Upper shell of a five-lens aerial camera. Datum: its joint with the lower shell, z = 0, camera centre, y to the rear, against flight; mm.
- Lower shell's edge: an octagon reaching x ±122 and y ±140. Its 2.9 screws are at (±104, ±56) and (±55, ±117).
- Four rubber dampers, 24 across, M4, at (±58, ±62), seated at z = 4; the inner carrier is clamped from below through the same holes. Payload case: 30 N in all.
- Circuit board 60 × 60, underside of its fixing at z = 18, 2.9 screws at (±25, ±25). Hub screws at (52, ±26), same height.
- Front and rear camera cores, 48 wide, reach z = 10 at y ±114.
- Data socket, 16 thread, at (84, −58). Lead sleeve, 7 across, through the rear at x −30, z 12.
- A mounting shoe passes at z = 35.
- Sun, splashes; 150 a year.

Sun and splashes point to ASA, which weathers well unpainted. The shell is thin and full of bosses, so it is moulded.

A flat deck, 4 mm thick, follows the lower shell's octagon. It takes the screws, the data socket and the dampers, each of which needs a flat seat. The dampers are clamped through the deck against the carrier, so it works mainly in compression.

The electronics and the tops of the front and rear cores need height only along the middle. Two crossing lobes with 2.5 mm walls rise there to z = 29, leaving the four damper corners low and 6 mm under the shoe. The lobes slope inward, which gives the mould its draft.

Bosses hang from the roof to z = 18, with 2.3 mm holes for tapping screws, so board and hub mount from below before the camera is closed. The lead's hole lies across the pull and is drilled afterwards.

CAD program (CadQuery, mm):

```python
"""Camera hood."""

import cadquery as cq

SLEEVE_D = 7
CAMERA_WALL = 2.5
CAMERA_STRETCH = 18
BOWL = [(-76, 54, 34), (-64, 64, 40), (-6, 122, 46), (0, 122.1, 46.1)]  # z, reach and half width of the four lens faces
DECK_T, LOBE_TOP, LOBE_R, LOBE_W = 4, 29, 90, 36
DATA_PORT = (84, -58)
DATA_D = 16
USB_HUB_X = 52
USB_HUB_PITCH = 52
SHELL_SCREWS = [(a * x, b * y) for x, y in ((104, 56), (55, 117)) for a in (-1, 1) for b in (-1, 1)]
DAMPERS = [(x, y) for x in (-58, 58) for y in (-62, 62)]
TRIGGER_Z = 18
TRIGGER_PITCH = 50


def oblong(length, width, radius, z):
    face = cq.Face.makeFromWires(cq.Workplane("XY", origin=(0, 0, z)).rect(length, width).val())
    return face.fillet2D(radius, face.Vertices()).outerWire()


def both_sides(half):
    return half + [(-x, y) for x, y in half[::-1]]


CAMERA_PORT = (-30, 130, 12)
HUB_SCREWS = [(USB_HUB_X, y) for y in (-USB_HUB_PITCH / 2, USB_HUB_PITCH / 2)]
TRIGGER_SCREWS = [(x, y) for x in (-TRIGGER_PITCH / 2, TRIGGER_PITCH / 2) for y in (-TRIGGER_PITCH / 2, TRIGGER_PITCH / 2)]


def camera_outline(reach, half):
    r, w = reach, half
    corners = both_sides([(w, -r - CAMERA_STRETCH), (r, -w), (r, w), (w, r + CAMERA_STRETCH)])
    return cq.Workplane("XY").polyline(corners).close()


def lobe(rows, wall, stretch):
    sections = [oblong(2 * (r + stretch), 2 * (w - wall), corner, z) for r, w, corner, z in rows]
    return cq.Workplane(obj=cq.Solid.makeLoft(sections))


def lobes(wall):
    reach, half = BOWL[2][1:]
    rows = [
        (reach - 1 - 1.4 * wall, half - 2, 8, 1 - 0.4 * wall), (reach - 13 - wall, half - 6, 11, 17 - wall / 2),
        (LOBE_R - wall / 2, LOBE_W, 14, LOBE_TOP - wall)
    ]
    along_y = lobe(rows, wall, CAMERA_STRETCH).rotate((0, 0, 0), (0, 0, 1), 90)
    return lobe(rows, wall, 0).union(along_y)


def hood_outside():
    outside = camera_outline(*BOWL[-1][1:]).extrude(DECK_T, taper=1).union(lobes(0))
    for size, places in ((3.2, SHELL_SCREWS), (4.5, DAMPERS), (DATA_D + 0.4, [DATA_PORT])):
        holes = cq.Workplane("XY").pushPoints(places).circle(size / 2).extrude(DECK_T)
        outside = outside.cut(holes)
    return outside


def hood_room():
    screws = cq.Workplane("XY", origin=(0, 0, TRIGGER_Z)).pushPoints(TRIGGER_SCREWS + HUB_SCREWS)
    post = cq.Solid.makeCone(3, 3.2, LOBE_TOP - TRIGGER_Z - 1)
    posts = screws.eachpoint(lambda loc: post.moved(loc), True)
    pilots = screws.circle(1.15).extrude(8.8)
    return lobes(CAMERA_WALL).cut(posts).union(pilots)


sleeve = cq.Workplane("XZ", origin=CAMERA_PORT).circle(SLEEVE_D / 2).extrude(12, both=True)

result = hood_outside().cut(hood_room()).cut(sleeve)
```
